- Cushions the rear ends of two lithium cell blocks against the wall of a drone's battery case.
- Heights are from the case's floor, widths from its middle. The blocks reach from 7 to 67 mm on each side and from 6 to 63 mm up.
- The gap behind them is 5.7 mm at the floor and widens to 6.8 mm at the blocks' top, as the wall leans by 1°.
- Screw heads, 5.5 across and 2.4 high, stand out of the wall at ±52 mm, 28 and 44 mm up.
- The blocks weigh 1.38 kg together and press rearward at up to 3 g.
- It goes in from above, after the cells. 200 a year.

The gap is uneven and the pouches must touch nothing hard, so this is a piece of soft foam that is slightly too thick. At 7 mm it is squeezed by 0.3 mm near its top and 1.1 mm near its foot, which removes the play without pressing hard on the cells.

One pad serves both blocks. It is 94 mm wide, so its edges stop 2 mm short of the screw heads, which could otherwise hold it off the wall. At 44 mm high it stays 6.5 mm inside the blocks' upper and lower edges. It bears on 2 × 40 × 44 = 3,520 mm² of cell, and 41 N at 3 g makes 12 kPa.

A steel-rule die blanks it from strip, with 3 mm corners.

The model, in build123d:

```python
"""Cell end pad, drawn lying flat. X is its width and Y its height, from a middle 34.5 mm above the case's floor; Z runs from the wall toward the cells."""

import math
from build123d import *

END_PAD_SIZE = (94, 44, 7)


def outline(*corners):
    """A sketch through corners (x, y) or (x, y, radius)."""
    with BuildSketch() as sketch:
        Polygon(*[c[:2] for c in corners], align=None)
        for corner in corners:
            if len(corner) > 2:
                fillet(sketch.vertices().sort_by_distance((*corner[:2], 0))[0], corner[2])
    return sketch.sketch


def prism(sketch, start, end, plane=Plane.XY, taper=0, mode=Mode.ADD):
    """Extrudes a sketch between two levels of a plane; a taper narrows it toward the end."""
    return extrude(plane.offset(start) * sketch, abs(end - start), dir=plane.z_dir * math.copysign(1, end - start), taper=taper, mode=mode)


def pad_corners(size):
    return [(s * size[0] / 2, t * size[1] / 2, 3) for s, t in ((1, 1), (-1, 1), (-1, -1), (1, -1))]


size = END_PAD_SIZE

with BuildPart() as part:
    prism(outline(*pad_corners(size)), 0, size[2])

result = part.part
```
